We need a clamping bolt for slotted machine tables, 10,000 a year. It drops into the slot from above, in a 60 mm free length, and comes out the same way. While the nut is tightened it must hold itself against turning.

Heights are from the underside of the slot's lips:

- Lips: 20 to 29 mm thick, 22.0 to 22.2 mm apart, edges broken 0.3 mm at most.
- Undercut below them: 37 to 40 mm wide, 16 to 18 mm deep.
- Nut: M20 x 2.5, 30 mm high, its lower face anywhere from 46 to 85 mm up. Two full threads must show above it.
- Above 20 mm, everything passes a 21 mm washer bore.

The nut pulls with 50 kN, once with 75 kN, and drags the bolt clockwise, seen from above, with 83 N·m at 50 kN. Mean pressure on the lips stays under 200 MPa at 50 kN. Expect chips, coolant and daily use.

The lips set the head: 21.7 mm across one pair of faces to pass between them, 35 mm across the other to bear beneath. With 60 degrees between the pairs, each shoulder is 25 mm long and the pressure about 175 MPa. At 14 mm high, the head has at least 2 mm of drop in which to turn.

The neck's flats, also 21.7 mm apart, stop the clockwise turn between the lips. Reliefs 20 mm apart let its blunt corners pass. Grooves set the 1 mm roots back from the lip edges. The neck ends at 17.5 mm, below the washer's zone.

The highest nut ends at 115 mm; two threads and the point bring the length to 125 mm. The thread starts at 40 mm, below the lowest nut.

At 75 kN the thread core sees about 412 MPa, so the steel is 42CrMo4, hardened to a 660 MPa yield. The wide head on a thin shank is forged, then turned and milled before hardening.

CAD program (FreeCAD, mm):

```python
"""Bolt, tip up. z = 0 is the foot of the head, 14 mm below the underside of the lips when clamped; the slot then runs along Y."""

import FreeCAD as App
import Part
from FreeCAD import Vector
from math import cos, radians, sin, tan

HEAD_WIDTH = 35  # across the end faces, which stand clear in an undercut 37 to 40 wide
HEAD_HEIGHT = 14  # foot to shoulders, in an undercut 16 to 18 high; the foot is flat
ENTRY_WIDTH = 21.7  # across the entry faces, which pass the throat of 22 and stop the turn back
LOCK_ANGLE = 60  # between entry and end faces: the turn that locks the bolt
CORNER_RADIUS = 1.5
FOOT_CHAMFER = 2  # high
FOOT_ANGLE = 30  # from the upright
EDGE_BREAK = 0.3  # x 45 degrees, round the shoulders
BREAK_WIDTH = 26  # the edge breaks end this far apart, so that the cutter spares the roots
STEP = 2  # the top of the head stands this far over the milled shoulders, at the neck
STEP_SLOPE = 4  # it falls outward, and so leads the head back into the throat
NECK_DIAMETER = 30  # of the cone, on the head
NECK_HEIGHT = 17.5  # over the shoulders; the thinnest lip is 20
NECK_FILLET = 0.8  # at the foot of the cone
LEDGE = 1  # x 45 degrees, from the top of the cone to the shank
GUIDE_WIDTH = 21.7  # across the guide flats, which stop the locking turn in the throat of 22
RELIEF_WIDTH = 20  # flats across the blunt corners let the neck turn in the throat
RELIEF_ANGLE = LOCK_ANGLE / 2  # from the guide flats
ROOT_RADIUS = 1  # under the head, where the shoulders meet the neck; ISO 885 asks 0.8
GROOVE_WIDTH = 20  # across the grooves at the root of the guide flats, which keep radius and steps clear of the lips
GROOVE_HEIGHT = 3  # as wide as the smallest cutter with that radius
LENGTH = 125  # shoulders to tip
THREAD = 20  # cut on the lathe instead of rolled
PITCH = 2.5
THREAD_LENGTH = 85
THREAD_DEPTH = 1.61  # with this root, the pitch diameter is 18.22
THREAD_RADIUS = 0.36  # of the root; ISO 965-1 asks 0.31 for class 8.8
THREAD_ANGLE = 60
SHANK_DIAMETER = 18.4
RUN_OUT = 2  # at each end of the thread the crests sink to the shank's diameter over this length
FADE_ANGLE = 20  # of the cone on which the root rises out of the shank, over one turn
TIP_DIAMETER = 14  # flat end inside a chamfer of 45 degrees
CENTRE_DIAMETER = 3  # centre hole in the tip
CENTRE_ANGLE = 60
HEAD_TOP = HEAD_HEIGHT + STEP
NECK_TOP = HEAD_HEIGHT + NECK_HEIGHT
TIP = HEAD_HEIGHT + LENGTH
THREAD_END = TIP - THREAD_LENGTH
POINT = TIP - (SHANK_DIAMETER - TIP_DIAMETER) / 2
CENTRE_DEPTH = CENTRE_DIAMETER / 2 / tan(radians(CENTRE_ANGLE / 2))
SPAN = 2 * HEAD_WIDTH  # reaches past the head's sharp corners


def rounded_wire(points, radii):
    """Closed wire through the points; radii gives the radius of each rounded corner by its index."""
    corners = []
    for i, corner in enumerate(points):
        if i not in radii:
            corners.append((corner, corner, None))
            continue
        radius = radii[i]
        back = (points[i - 1] - corner).normalize()
        ahead = (points[(i + 1) % len(points)] - corner).normalize()
        half_angle = back.getAngle(ahead) / 2
        start = corner + back * (radius / tan(half_angle))
        end = corner + ahead * (radius / tan(half_angle))
        middle = corner + (back + ahead).normalize() * (radius / sin(half_angle) - radius)
        corners.append((start, end, Part.Arc(start, middle, end)))
    edges = []
    for i, (start, end, arc) in enumerate(corners):
        edges.append(Part.LineSegment(corners[i - 1][1], start).toShape())
        if arc:
            edges.append(arc.toShape())
    return Part.Wire(edges)


def head_top(radius):
    """Height of the head's sloping top at that radius."""
    return HEAD_TOP - (radius - NECK_DIAMETER / 2) * tan(radians(STEP_SLOPE))


def head_outline(z, inset=0):
    """The rhombus: where the band between the end faces crosses the band between the entry faces."""
    x = HEAD_WIDTH / 2 - inset
    entry = ENTRY_WIDTH / 2 - inset
    angle = radians(LOCK_ANGLE)
    sharp = (x * cos(angle) + entry) / sin(angle)
    blunt = (x * cos(angle) - entry) / sin(angle)
    points = [Vector(x, sharp, z), Vector(-x, -blunt, z), Vector(-x, -sharp, z), Vector(x, blunt, z)]
    return rounded_wire(points, {i: CORNER_RADIUS - inset for i in range(4)})


def flats(width, height):
    """What is cut from both sides of the neck to leave that width, from the shoulders up, with round roots."""
    block = Part.makeBox(SPAN / 2, SPAN, height, Vector(width / 2, -SPAN / 2, HEAD_HEIGHT))
    block = block.makeFillet(ROOT_RADIUS, [e for e in block.Edges if e.BoundBox.YLength > SPAN / 2])
    return block.fuse(block.mirror(Vector(0, 0, 0), Vector(1, 0, 0)))


def edge_breaks():
    """What the chamfer takes off the outer edges of both shoulders."""
    outline = head_outline(HEAD_HEIGHT - EDGE_BREAK)
    rim = Part.Face(outline).extrude(Vector(0, 0, EDGE_BREAK))
    rim = rim.cut(Part.makeLoft([outline, head_outline(HEAD_HEIGHT, EDGE_BREAK)], True, True))
    return rim.cut(Part.makeBox(BREAK_WIDTH, SPAN, SPAN, Vector(-BREAK_WIDTH / 2, -SPAN / 2, -SPAN / 2)))


def thread_groove(helix):
    """The thread's groove along a helix on its root, rising from z = 0 and open a little past the crests."""
    root = THREAD / 2 - THREAD_DEPTH
    vee = root + THREAD_RADIUS - THREAD_RADIUS / sin(radians(THREAD_ANGLE / 2))  # where the flanks would meet
    rim = THREAD / 2 + 0.1
    mouth = (rim - vee) * tan(radians(THREAD_ANGLE / 2))
    section = rounded_wire(
        [Vector(vee, 0, 0), Vector(rim, 0, -mouth), Vector(rim, 0, mouth)],
        {0: THREAD_RADIUS},
    )
    return Part.Wire(helix).makePipeShell([section], True, True)


# Head, neck, shank and point as one round body
half = rounded_wire(
    [
        Vector(0, 0, 0),
        Vector(SPAN / 2, 0, 0),
        Vector(SPAN / 2, 0, head_top(SPAN / 2)),
        Vector(NECK_DIAMETER / 2, 0, HEAD_TOP),
        Vector(SHANK_DIAMETER / 2 + LEDGE, 0, NECK_TOP - LEDGE),
        Vector(SHANK_DIAMETER / 2, 0, NECK_TOP),
        Vector(SHANK_DIAMETER / 2, 0, THREAD_END - RUN_OUT),
        Vector(THREAD / 2, 0, THREAD_END),
        Vector(THREAD / 2, 0, POINT - RUN_OUT),
        Vector(SHANK_DIAMETER / 2, 0, POINT),
        Vector(TIP_DIAMETER / 2, 0, TIP),
        Vector(CENTRE_DIAMETER / 2, 0, TIP),
        Vector(0, 0, TIP - CENTRE_DEPTH),
    ],
    {3: NECK_FILLET},
)
bolt = Part.Face(half).revolve(Vector(0, 0, 0), Vector(0, 0, 1), 360)

# The rhombus, chamfered at the foot; its entry faces run on up the neck
foot = head_outline(0, FOOT_CHAMFER * tan(radians(FOOT_ANGLE)))
bolt = bolt.common(Part.makeLoft([foot, head_outline(FOOT_CHAMFER), head_outline(TIP)], True, True))

# Guide flats, their root grooves and the turning reliefs, down to the shoulders
bolt = bolt.cut(flats(GUIDE_WIDTH, NECK_HEIGHT + ROOT_RADIUS))
bolt = bolt.cut(flats(GROOVE_WIDTH, GROOVE_HEIGHT))
reliefs = flats(RELIEF_WIDTH, NECK_HEIGHT + ROOT_RADIUS)
bolt = bolt.cut(reliefs.rotated(Vector(0, 0, 0), Vector(0, 0, 1), -RELIEF_ANGLE))
bolt = bolt.cut(edge_breaks()).removeSplitter()

# Thread: full turns up through the point, and one that fades out below them
turns = thread_groove(Part.makeLongHelix(PITCH, THREAD_LENGTH, THREAD / 2 - THREAD_DEPTH, 0))
bolt = bolt.cut(turns.translated(Vector(0, 0, THREAD_END)))
slant = PITCH / cos(radians(FADE_ANGLE))  # one turn's rise, measured along the cone
fade = thread_groove(Part.makeHelix(slant, PITCH, THREAD / 2 - THREAD_DEPTH, FADE_ANGLE))
fade = fade.rotated(Vector(0, 0, 0), Vector(1, 0, 0), 180)
bolt = bolt.cut(fade.translated(Vector(0, 0, THREAD_END)))

result = bolt
Part.show(result)
```
